A touchscreen sits behind an opening in an instrument's sheet-metal roof. It is held from behind at its left and right edges, by the same part on both sides.

- Datum: midway between two M4 studs, on the roof's underside. x points towards the screen, y along its edge, z out through the roof.
- The studs are at y = ±55.
- The screen's case begins at x = 21 and is 144 mm long in y. Its flat back must be held at z = -19, where a soft gasket in front is squeezed from 3 to 2 mm.
- The screen's bezel reaches out to x = 12.5 and down to z = -5.5.
- Away from the screen, the roof's bend begins at x = -10.
- Load: the gasket's push, a 0.6 kg screen and the operator's finger.
- The screen must be replaceable with hand tools.
- 120 a year.

The roof's underside and the screen's back are parallel faces 19 mm apart, so a Z-shaped strip joins them with two bends. I cut it by laser from 1.5 mm DC01, fold it and zinc plate it. Nuts on the studs pull it against the roof, and its fixed depth sets the gasket's squeeze, whatever the torque.

The web stands at x = 9.5 to 11. That is 1.5 mm clear of the bezel and leaves room for the nuts beside it. From there the lip runs to x = 33 and laps 12 mm over the case. The upper flange ends at x = -7, before the roof's bend.

The strip is 130 mm long. It carries both stud holes with almost 8 mm of metal beyond each, and supports most of the screen's 144 mm edge. Both ends are alike, so the same piece, turned half round, serves the other side.

The model, in build123d:

```python
"""Screen clamp. A Z strip about its studs; the lip lies behind the screen, toward +x."""

from build123d import *

RIGHT = (1, 0, 0)
BACK = (0, 1, 0)
UP = (0, 0, 1)
DOWN = (0, 0, -1)
RISES = (Align.CENTER, Align.CENTER, Align.MIN)
CUT = Mode.SUBTRACT
SIDES = (-1, 1)
CLEAR = {2: 2.2, 3: 3.4, 4: 4.5, 5: 5.5, 6: 6.6, 8: 9}
SHEET = 1.5
BEZEL_DEEP = 2.5
GASKET_ROOM = 2
SCREEN_Z = -BEZEL_DEEP - GASKET_ROOM
SCREEN = (236, 144)
SCREEN_T = 16
STUD_REACH = 139
STUD_V = 55
SCREEN_CLAMP_L, SCREEN_CLAMP_HEEL, SCREEN_CLAMP_WEB, SCREEN_CLAMP_LAP = 130, 7, 11, 12


def at(point, way=UP, across=None):
    """A place whose z axis points along way and whose x axis points along across."""
    return Location(Plane(point, across or (BACK if abs(tuple(way)[0]) > 0.9 else RIGHT), way))


def boss(points, way, d, length, mode=Mode.ADD):
    with Locations(*[at(p, way) for p in points]):
        Cylinder(d / 2, length, align=RISES, mode=mode)


def drill(points, way, d, depth):
    boss(points, way, d, depth, CUT)


def folded(plane, points, t, radius=None):
    """The section of bent sheet: one face runs through points and the metal lies to its left; the inside radius is t unless given."""
    radius = radius or t
    face = [Vector(*p) for p in points]
    ways = [(b - a).normalized() for a, b in zip(face, face[1:])]
    lefts = [Vector(-w.Y, w.X) for w in (ways[0], *ways, ways[-1])]
    back = [p + (a + b) * (t / (1 + a.dot(b))) for p, a, b in zip(face, lefts, lefts[1:])]
    with BuildSketch(plane) as section:
        Polygon(*face, *back[::-1], align=None)
        for k in range(1, len(face) - 1):
            outer, inner = (face[k], back[k]) if ways[k - 1].cross(ways[k]).Z > 0 else (back[k], face[k])
            fillet(section.vertices().sort_by_distance(inner)[0], radius)
            fillet(section.vertices().sort_by_distance(outer)[0], radius + t)
    return section.sketch


lip, drop = STUD_REACH - SCREEN[0] / 2 + SCREEN_CLAMP_LAP, SCREEN_T - SCREEN_Z - SHEET
section = [(lip, -drop), (SCREEN_CLAMP_WEB, -drop), (SCREEN_CLAMP_WEB, 0), (-SCREEN_CLAMP_HEEL, 0)]
with BuildPart() as clamp:
    extrude(folded(Plane.XZ, section, SHEET), amount=SCREEN_CLAMP_L / 2, both=True)
    drill([(0, s * STUD_V, 0) for s in SIDES], DOWN, CLEAR[4], SHEET)

result = clamp.part
```
